This block carries the hatch of a robotic mower. It stands on a plastic floor 2.5 mm thick, with two holes at x ±10 for 3.9 × 13 mm thread-forming screws driven from below. The hatch turns on two 3 mm pins, 25.5 mm above the floor and 0.5 mm behind the line of the screws; its lugs begin at x ±26.2. It opens 102° and then stops against the hinge, where somebody may lean on it with 10 N, 150 mm above the pins. The pocket's front wall rises 4.5 mm in front of the screws, and the open hatch's tail comes down just behind them. The pocket is open to rain. Plan for 30,000 a year.

The pins sit high over a narrow foot, so leaning on the open hatch decides the shape. It puts 10 × 175 = 1.75 N m on the foot. Two ears, 4.4 mm thick and 8.4 mm deep at the root, share it at about 17 MPa, which moulded PA6-GF30 takes.

The ears stand just inside the hatch's lugs, with bores of 3.4 mm, so the 3 mm pins turn freely here and can be fixed in the hatch. A rib, 3 mm thick and 11 mm high, joins the ears and the two screw bosses into one piece.

The screws must also resist that moment over only 4 mm, which pulls each with about 220 N. The bosses are therefore 13 mm high, and 10.5 mm of screw enters them. Spread over 110 mm² of thread, this is 2 MPa. The same force lifts the rib's ends at the ears, 14 mm outside the screws. Between the bosses the rib alone carries these 220 × 14 = 3,080 N mm, at about 53 MPa. This is the part's highest stress, and about half of what damp PA6-GF30 bears.

The part in CadQuery (millimetres):

```python
"""Hatch hinge, drawn in its place on the mower: x to the right, y forward, z up from the ground.
The floor that it stands on lies at z = 207, and its screws at y = -232."""

import math
import cadquery as cq

PIN_DRAFT = 0.6  # bosses, ribs and bores
SLOPE = math.tan(math.radians(PIN_DRAFT))
BOSS_D = 8
PILOT_D = 3.1
DOWEL_D = 3
DOWEL_PLAY = 0.4
HINGE_FLOOR = 207
HATCH_PIVOT = (-232.5, 232.5)
HINGE_X = (22, 26)
HINGE_SCREWS = [(-10, -232), (10, -232)]

y, z = HATCH_PIVOT
side = [(y - 3.9, HINGE_FLOOR), (y - 3.5, z + 3.5), (y + 3.5, z + 3.5), (y + 4.5, HINGE_FLOOR)]

# The two ears, rounded at the top and drafted in their thickness
drafted = (
    cq.Workplane("XY", origin=(sum(HINGE_X) / 2, y, HINGE_FLOOR))
    .rect(HINGE_X[1] - HINGE_X[0] + 0.4, 20)
    .extrude(z + 5 - HINGE_FLOOR, taper=PIN_DRAFT)
)
ears = (
    cq.Workplane("YZ", origin=(15, 0, 0))
    .polyline(side)
    .close()
    .extrude(20)
    .edges("|X and >Z")
    .fillet(3.2)
    .intersect(drafted)
    .mirror("YZ", union=True)
)

# The rib between them, and the screw bosses
rib = (
    cq.Workplane("XY", origin=(0, HINGE_SCREWS[0][1], HINGE_FLOOR))
    .rect(2 * (HINGE_X[0] + 1), 3)
    .extrude(11, taper=PIN_DRAFT)
)
bosses = (
    cq.Workplane("XY", origin=(0, 0, HINGE_FLOOR))
    .pushPoints(HINGE_SCREWS)
    .circle(BOSS_D / 2 + 13 * SLOPE)
    .extrude(13, taper=PIN_DRAFT)
)
hinge = ears.union(rib).union(bosses)

# The dowel's bore
dowel = cq.Workplane("YZ").center(y, z).circle((DOWEL_D + DOWEL_PLAY) / 2).extrude(30, both=True)
hinge = hinge.cut(dowel)

# A cored hole with a lead-in, PILOT_D at its mouth
pilot = (
    cq.Workplane("XZ", origin=(0, 0, HINGE_FLOOR))
    .polyline([
        (0, -0.2),
        (PILOT_D / 2 + 0.6, -0.2),
        (PILOT_D / 2, 0.4),
        (PILOT_D / 2 - 11.2 * SLOPE, 11.2),
        (0, 11.2),
    ])
    .close()
    .revolve(360, (0, 0), (0, 1))
)
for screw_x, screw_y in HINGE_SCREWS:
    hinge = hinge.cut(pilot.translate((screw_x, screw_y, 0)))

result = hinge
```
